This rotor lifts a quarter of a 7.5 g toy quadcopter and turns anticlockwise, seen from above. The datum is the motor's front face.

The shaft is 0.7 mm in diameter and ends 4.5 mm above that face. The motor's nose is 0.4 mm high. Round it a fixed cover rises to 0.9 mm, with an eye of 2.8 mm. The next rotor's axis is 22 mm away, and its disc is the same size. With the aircraft packed away, a lid leaves 5.8 mm above the face at the shaft.

Aim for 3 gf at 51,000 rpm, on no more than 0.1 mN m. A child should be able to pull the rotor off and push a new one on by hand, yet it must never fly off or rub on the cover. We need 400,000 a year.

Two blades of 20.6 mm span leave 1.4 mm to the neighbouring disc. Moulded PA6 is tough enough to strike a wall and still fills blades only 0.6 mm thick.

The chord grows to 3.8 mm at 6.5 mm radius. The blade angle falls from 30° at the root to 15° at the tip, because the tip moves fastest. The lift and torque are estimates that a thrust stand has to confirm.

The hub bore is 3.7 mm deep, and its floor meets the shaft's end. That sets the hub 0.8 mm above the motor's face, 0.4 mm clear of the nose, however hard it is pushed. A 0.4 mm vent lets the air out. Only the top 0.7 mm of the bore grips, at 0.65 mm diameter; the rest is 0.72 mm and guides. By estimate it goes on and off with 12 to 25 N, while 3 gf of lift is only 0.03 N.

The hub's lower end is 2.1 mm wide, so it turns freely in the eye.

The model, in CadQuery:

```python
"""Propeller A. Its origin lies on the axis at the hub's lower end, 0.8 mm above the motor's front face; MOTOR_Z and HUB_Z count from the soles of the aircraft's feet."""

import math
import cadquery as cq

MOTOR_L = 12
MOTOR_Z = 3
SHAFT_D = 0.7
SHAFT_OUT = 4.5
MOTOR_TOP = MOTOR_Z + MOTOR_L
HUB_D, HUB_STEM_D, HUB_H, HUB_Z, HUB_VENT, BLADE_Z = 2.4, 2.1, 4.2, 15.8, 0.4, 2.3
HUB_GRIP, HUB_GRIP_L, HUB_PLAY = 0.05, 0.7, 0.02  # only the top of the bore grips, with 12 to 25 N; the rest guides
HUB_BORE_L = MOTOR_TOP + SHAFT_OUT - HUB_Z  # the shaft's end meets the bore's floor
HUB_EDGE = 0.6
BLADE_ROWS = [(0.7, 1.5, 30, 0.7), (2, 1.9, 28, 0.65), (3.5, 2.9, 25, 0.6), (5, 3.55, 22, 0.6), (6.5, 3.8, 19.5, 0.6),
              (8, 3.55, 17.5, 0.6), (9.2, 2.85, 16, 0.55), (9.9, 1.9, 15.5, 0.45), (10.3, 0.7, 15, 0.35)]
BLADE_EDGE = 0.3


def blade_section(radius, chord, angle, thickness, hand):
    """A cambered section; the edge that leads is the higher one."""
    y, rise = hand * chord / 2 * math.cos(math.radians(angle)), chord / 2 * math.sin(math.radians(angle))
    camber = 0.05 * chord
    lead, trail, middle = BLADE_Z + rise, BLADE_Z - rise, BLADE_Z + camber
    land, half = BLADE_EDGE / 2, thickness / 2
    return (
        cq.Workplane("YZ", origin=(radius, 0, 0))
        .moveTo(-y, trail + land)
        .spline([(0, middle + half), (y, lead + land)], includeCurrent=True)
        .lineTo(y, lead - land)
        .spline([(0, middle - half), (-y, trail - land)], includeCurrent=True)
        .close()
        .val()
    )


hand = 1

grip, guide, land = (SHAFT_D - HUB_GRIP) / 2, (SHAFT_D + HUB_PLAY) / 2, HUB_BORE_L - HUB_GRIP_L
blade = cq.Workplane(obj=cq.Solid.makeLoft([blade_section(*row, hand) for row in BLADE_ROWS]))
hub = (
    cq.Workplane("XZ")
    .moveTo(guide + 0.15, 0)
    .lineTo(HUB_STEM_D / 2, 0)
    .lineTo(HUB_STEM_D / 2 + 0.02, 0.9)
    .lineTo(HUB_D / 2, 1.4)
    .lineTo(HUB_D / 2, HUB_H - HUB_EDGE)
    .tangentArcPoint((HUB_D / 2 - HUB_EDGE, HUB_H), relative=False)
    .lineTo(HUB_VENT / 2, HUB_H)
    .lineTo(HUB_VENT / 2, HUB_BORE_L)
    .lineTo(grip, HUB_BORE_L)
    .lineTo(grip, land)
    .lineTo(guide, land - 0.2)
    .lineTo(guide, 0.3)
    .close()
    .revolve(360, (0, 0, 0), (0, 1, 0))
)
prop = hub.union(blade).union(blade.rotate((0, 0, 0), (0, 0, 1), 180))

result = prop
```
